This is the right half of a ball launcher's throwing head, and it carries the motor whose wheel throws the ball. From the axis of the 40 mm balls' way, on the head's middle plane: the wheel, 52 mm across and 16 wide, is centred on that plane 44.5 above and is hollow from the right, 37.4 wide and 13.5 deep; the motor is 27.7 across, with a 10 mm boss, two M2.5 threads 16 apart and four 4 mm air inlets 9.5 off its axis; a block 34 wide has its top 23.5 below, is 7.5 high, has tabs 3 thick that reach 26 out, and floats on an 11 mm rubber bushing that needs a seat 32.5 below. The head turns on a 47 mm tube with a 52 mm collar from 26.4 to 29.9 behind the wheel's axis; from 44 behind it, the tube is 48.6 mm across. A left half and a motor cover are screwed on. Units are lifted by the head with 30 N; 5,000 a year.

The ball's push should meet the motor at its front bearing, not on a long spindle. So the shell, an ABS moulding with a 2.5 mm wall, has a well that reaches into the hollow wheel and sets the motor's face 1 mm from the middle plane. The well is 33.2 mm across at its end, which leaves about 2 mm to the wheel. A 10.1 mm hole centres the motor on its boss, and four 4.5 mm holes pass its cooling air.

Below, a pocket takes the block's tab. It leaves 1.2 mm of travel downward, until the tab's tip meets the bushing's seat, which runs on through the pocket. So the block can give on its bushing, and its mouth stands 0.2 mm off the block's end to centre it. A bulkhead and the rear wall, each bored to 47.4 mm, run on the tube on either side of its collar, and the neck's end, bored to 49 mm, runs on the tube's wider part. Each has 0.2 mm of play all round, so a lift tips the head on the tube until the bulkhead and the neck's end bear; these two take the load, and the rear wall stays about 0.1 mm clear.

Four spigots, 6.8 mm thick, locate the left half, with the screws running through them. All this opens toward the middle plane or outward, so the mould parts there.

The part in CadQuery (millimetres):

```python
"""Right shell."""

import math
import cadquery as cq

BALL = 40
WAY = 21  # half the clear width of the ball's way
WALL, THIN, THICK = 2.5, 2, 3
DRAFT = 1
RIB_DRAFT = 0.6
COVE = 1.2
THIN_COVE = 1
PILOT = {2.2: 1.8, 2.9: 2.4, 3.5: 2.9, 4.2: 3.5}  # at the mouth, for thread-forming screws in plastic
SMALL_BOSS_D = 5.2
TUBE_D = 47
MOUTH_D = 48.6
HEAD_FRONT = [(0, -43, 0), (31, -42.5, 14), (38.5, 0, 40), (27.5, 80.5, 10), (0, 81, 0)]  # x, z, radius
HEAD_SIDE = [(-31, -55, 0), (-35, 0, 80), (-27, 93, 0), (25.5, 93, 0), (33, 30, 60), (33, -55, 0)]  # y, z, radius
HEAD_EDGE = 4
OUTLET = [(35.5, -28), (35.5, -37), (25, -39, THIN_COVE), (24.5, -42), (22.5, -42.3)]  # radius, y: spin ring and lip
RING_EAR, SEAM_TAB_R = (37.6, 12), 6  # the spin ring's two ears: reach and height; a tab crosses the seam underneath
NECK_R, NECK_END_Y, BULKHEAD_Y = 30, 48, 25.2
BULGE_X = 51
HEAD_SCREWS, HEAD_SCREW_SEAT = [(-20.3, 72.5), (19.5, 72.5), (-21, -32.5), (15, -32.5)], 18
COVER_SCREWS, COVER_SCREW_SEAT = [(-10, 23), (10, 23)], 38
FAST_MOTOR_HOLES = 16
FAST_BOSS = (10, 2.6)
WELL_D = 29
VENT_D = 4.5
VENT_R = 9.5
VENT_ANGLES = (65, 115, 245, 295)
WHEEL_D = 52
PINCH = 2
MOTOR_FACE_X = 1
BLOCK_FACE_Z = -19.5
WHEEL_Z = BLOCK_FACE_Z + BALL - PINCH + WHEEL_D / 2
BLOCK_SIZE = (34, 16)
BLOCK_TOP_Z = -23.5
BLOCK_H = 7.5
TAB_T = 3
BLOCK_PLAY = 0.2
BUSH_D = 11
BUSH_SEAT_Z = -32.5


def polar(radius, angle):
    return (radius * math.cos(math.radians(angle)), radius * math.sin(math.radians(angle)))


def rise(run, angle):
    return run * math.tan(math.radians(angle))


VENTS = [polar(VENT_R, angle) for angle in VENT_ANGLES]


def facing(y):
    """Sketches in x, z; a positive amount goes toward the front."""
    return cq.Workplane("XZ", origin=(0, y, 0))


def beside(x):
    """Sketches in y, z; a positive amount goes to the right."""
    return cq.Workplane("YZ", origin=(x, 0, 0))


def pair(u, v):
    return [(-u, v), (u, v)]


def raised(spots, dz):
    return [(x, z + dz) for x, z in spots]


def both_sides(corners):
    """The whole outline from the corners of its right half."""
    return [*corners, *[(-c[0], *c[1:]) for c in reversed(corners) if c[0]]]


def outline(plane, corners, inset=0):
    """A polygon of corners (u, v) or (u, v, radius) on the workplane, its sides moved in by inset.

    The first corner is sharp; with an inset, the polygon is convex.
    """
    given = [cq.Vector(c[0], c[1]) for c in corners]
    sides = list(zip(given, given[1:] + given[:1]))
    turning = cq.Vector(0, 0, math.copysign(1, sum(a.cross(b).z for a, b in sides)))
    inward = [turning.cross(b - a).normalized() for a, b in sides]
    points = []
    for k, p in enumerate(given):
        a, b = inward[k - 1], inward[k]
        points.append(p + (a + b) * (inset / (1 + a.dot(b))))

    path = plane.moveTo(points[0].x, points[0].y)
    for k, corner in enumerate(corners[1:], 1):
        p = points[k]
        if len(corner) < 3 or not corner[2]:
            path = path.lineTo(p.x, p.y)
            continue
        r = corner[2] - inset
        a, b = (points[k - 1] - p).normalized(), (points[(k + 1) % len(points)] - p).normalized()
        half = a.getAngle(b) / 2
        start, end = p + a * (r / math.tan(half)), p + b * (r / math.tan(half))
        middle = p + (a + b).normalized() * (r / math.sin(half) - r)
        path = path.lineTo(start.x, start.y).threePointArc((middle.x, middle.y), (end.x, end.y))
    return path.close()


def drafted(x, center, size, amount, angle=DRAFT):
    """A rectangular block from x to the right, its sides leaning in by the angle (out, if it is negative)."""
    if angle > 0:
        return beside(x).center(*center).rect(*size).extrude(amount, taper=angle)
    growth = 2 * rise(amount, -angle)
    return beside(x + amount).center(*center).rect(size[0] + growth, size[1] + growth).extrude(-amount, taper=-angle)


def posts(x, spots, d, amount, angle=RIB_DRAFT):
    """Round bosses, d across at x, that narrow by the angle."""
    way, tip = cq.Vector(math.copysign(1, amount), 0, 0), d / 2 - rise(abs(amount), angle)
    return cq.Workplane().newObject([cq.Solid.makeCone(d / 2, tip, abs(amount), cq.Vector(x, y, z), way) for y, z in spots])


def head_body(inset):
    """The right half of the head's outside or, inset, of its room."""
    front = outline(facing(0), both_sides(HEAD_FRONT), inset).extrude(NECK_END_Y, both=True)
    body = outline(beside(0), HEAD_SIDE, inset).extrude(BULGE_X, taper=DRAFT).intersect(front)
    return (
        body.faces()
        .filter(lambda f: abs(f.normalAt().y) > 0.9)
        .edges()
        .filter(lambda e: e.Center().x > 0.01 and not (e.startPoint().x * e.endPoint().x < 0.01 and -30 < e.Center().z < 60))
        .fillet(HEAD_EDGE - inset)
    )


def turned_half(profile):
    """The right half of a body of (radius, y) points round the ball's way."""
    corners = [(0, profile[0][1]), *profile, (0, profile[-1][1])]
    return outline(cq.Workplane("ZY"), corners).revolve(180, (0, 0, 0), (0, 1, 0))


def is_round_way(edge, radii, ys):
    """Whether the edge's middle is between two radii from the ball's way and between two y."""
    p = edge.positionAt(0.5)
    return p.x > 1 and radii[0] < math.hypot(p.x, p.z) < radii[1] and ys[0] < p.y < ys[1]


def shell_skin():
    (ring_r, root_y), (_, face_y), *_ = OUTLET
    ear = drafted(
        ring_r - THICK, ((root_y + face_y) / 2 + 0.1, 0), (root_y - face_y - 0.2, RING_EAR[1]), RING_EAR[0] - ring_r + THICK
    )
    skin = head_body(0).union(turned_half([(NECK_R + 0.5, 28), (NECK_R, NECK_END_Y - 0.5, 2), (WAY, NECK_END_Y)]))
    skin = skin.edges().filter(lambda e: is_round_way(e, (NECK_R, NECK_R + 0.5), (30, 34))).fillet(COVE)
    skin = skin.union(turned_half(OUTLET))
    skin = skin.edges().filter(lambda e: is_round_way(e, (ring_r - 0.01, ring_r + 0.01), (face_y + 0.5, root_y - 0.5))).fillet(THIN_COVE)
    return skin.union(ear)


def seam_notch(play):
    """The notch for the half-round tab under the head."""
    tab = drafted(0, (0, HEAD_FRONT[0][1] + WALL / 2), (3 * SEAM_TAB_R, WALL + 4 * play), SEAM_TAB_R + 1, RIB_DRAFT)
    return tab.intersect(cq.Workplane("XY").circle(SEAM_TAB_R + play).extrude(2 * HEAD_FRONT[0][1]))


def shell_room():
    ring_r, lip_r, bearing_r, bell_r = OUTLET[0][0] - WALL, OUTLET[-1][0], TUBE_D / 2 + 0.2, MOUTH_D / 2 + 0.2
    wall_y = HEAD_SIDE[-1][0]
    return (
        head_body(WALL)
        .union(turned_half([(ring_r, -26), (ring_r, OUTLET[1][1] + WALL - 0.4, COVE), (lip_r, OUTLET[2][1] + WALL - 0.4), (lip_r, -45)]))
        .union(turned_half([
            (bearing_r, 28),
            (bearing_r, wall_y - 0.6),
            (NECK_R - 2.2, wall_y - 0.3, COVE),
            (NECK_R - 2.4, NECK_END_Y - WALL - 0.3, COVE),
            (bell_r, NECK_END_Y - WALL),
            (bell_r, 52),
        ]))
    )


def shell_fittings():
    """Bosses, ribs and pockets inside the shell."""
    tab_z = BLOCK_TOP_Z - BLOCK_H / 2 - 1
    # bulkhead: the tube's front bearing
    bulkhead = drafted(0, (BULKHEAD_Y, -8), (1.7, 74), 40, -RIB_DRAFT)
    bulkhead = bulkhead.cut(facing(BULKHEAD_Y + 3).circle((TUBE_D + 0.4) / 2).extrude(6))
    # pocket for the block's tab; its mouth centres the block
    pocket_x = BLOCK_SIZE[0] / 2 + BLOCK_PLAY
    pocket = drafted(pocket_x, (0, tab_z), (TAB_T + 4, BLOCK_H + 5.6), 20, -RIB_DRAFT)
    pocket = pocket.cut(drafted(pocket_x, (0, tab_z), (TAB_T + 0.4, BLOCK_H + 2.1), 20, RIB_DRAFT))
    # seat for the block's bushing
    seat = drafted(0, (0, BUSH_SEAT_Z - 6), (BUSH_D + 1, 12), 40, -RIB_DRAFT)
    seat = seat.cut(drafted(0, (0, BUSH_SEAT_Z - THIN - 5), (BUSH_D - 3, 10), 40, RIB_DRAFT))
    return (
        bulkhead
        .union(posts(0, HEAD_SCREWS, 8.8, 40, -RIB_DRAFT))
        .union(pocket)
        .union(seat)
        .union(posts(HEAD_SCREW_SEAT - WALL, HEAD_SCREWS, 12, 25, -RIB_DRAFT))
        .union(posts(COVER_SCREW_SEAT - 11, COVER_SCREWS, SMALL_BOSS_D, 12, -RIB_DRAFT))
        .intersect(head_body(WALL / 2))
    )


def is_bulkhead_root(edge):
    """Whether the bulkhead meets the shell's wall along the edge."""
    p = edge.positionAt(0.5)
    return (
        abs(p.y - BULKHEAD_Y) < THIN
        and abs(edge.startPoint().y - edge.endPoint().y) < 0.5
        and p.x > 1
        and p.z < 25
        and math.hypot(p.x, p.z) > TUBE_D / 2 + 1.5
    )


def is_well_root(edge):
    """Whether the motor's well meets the shell's wall along the edge."""
    p = edge.positionAt(0.5)
    return p.x > 20 and abs(math.hypot(p.y, p.z - WHEEL_Z) - WELL_D / 2 - 2.6) < 0.5


def make_right_shell():
    shell = shell_skin().cut(shell_room()).union(shell_fittings())
    shell = shell.edges().filter(is_bulkhead_root).fillet(THIN_COVE)
    shell = (
        shell
        .union(posts(0, HEAD_SCREWS, 6.8, -1.5, 5))  # spigots into the left shell
        .cut(posts(HEAD_SCREW_SEAT, HEAD_SCREWS, 8.5, 25, -RIB_DRAFT))
        .cut(posts(HEAD_SCREW_SEAT, HEAD_SCREWS, 4.3, -HEAD_SCREW_SEAT - 2, -RIB_DRAFT))
        .cut(seam_notch(0.2))
    )

    # the motor's well reaches into the wheel
    slope = (HEAD_FRONT[2][0] - HEAD_FRONT[3][0]) / HEAD_FRONT[3][1]
    mid_wall = cq.Plane(origin=(HEAD_FRONT[2][0] - WALL / 2, 0, 0), xDir=(0, 1, 0), normal=(1, 0, slope))
    well = posts(MOTOR_FACE_X - WALL, [(0, WHEEL_Z)], WELL_D + 4.2, 40, -DRAFT)
    well = well.cut(cq.Workplane(mid_wall).rect(200, 200).extrude(40))
    shell = shell.union(well)
    shell = shell.edges().filter(is_well_root).fillet(THIN_COVE)
    shell = shell.cut(posts(MOTOR_FACE_X, [(0, WHEEL_Z)], WELL_D, 40, -DRAFT))
    shell = shell.faces(cq.selectors.NearestToPointSelector((MOTOR_FACE_X, 0, WHEEL_Z))).edges().fillet(THIN_COVE)

    floor = beside(MOTOR_FACE_X)
    return (
        shell
        # in line with the holes through which the motor's fan draws its air
        .cut(floor.pushPoints(raised(VENTS, WHEEL_Z)).circle(VENT_D / 2).extrude(-WALL))
        # centres the motor; the wheel shaft passes through it
        .cut(beside(MOTOR_FACE_X).pushPoints([(0, WHEEL_Z)]).circle((FAST_BOSS[0] + 0.1) / 2).extrude(-WALL))
        .cut(beside(MOTOR_FACE_X).pushPoints(pair(FAST_MOTOR_HOLES / 2, WHEEL_Z)).circle(2.7 / 2).extrude(-WALL))
        .cut(posts(COVER_SCREW_SEAT, COVER_SCREWS, PILOT[2.2] + 0.05, -11, RIB_DRAFT))
    )


result = make_right_shell()
```
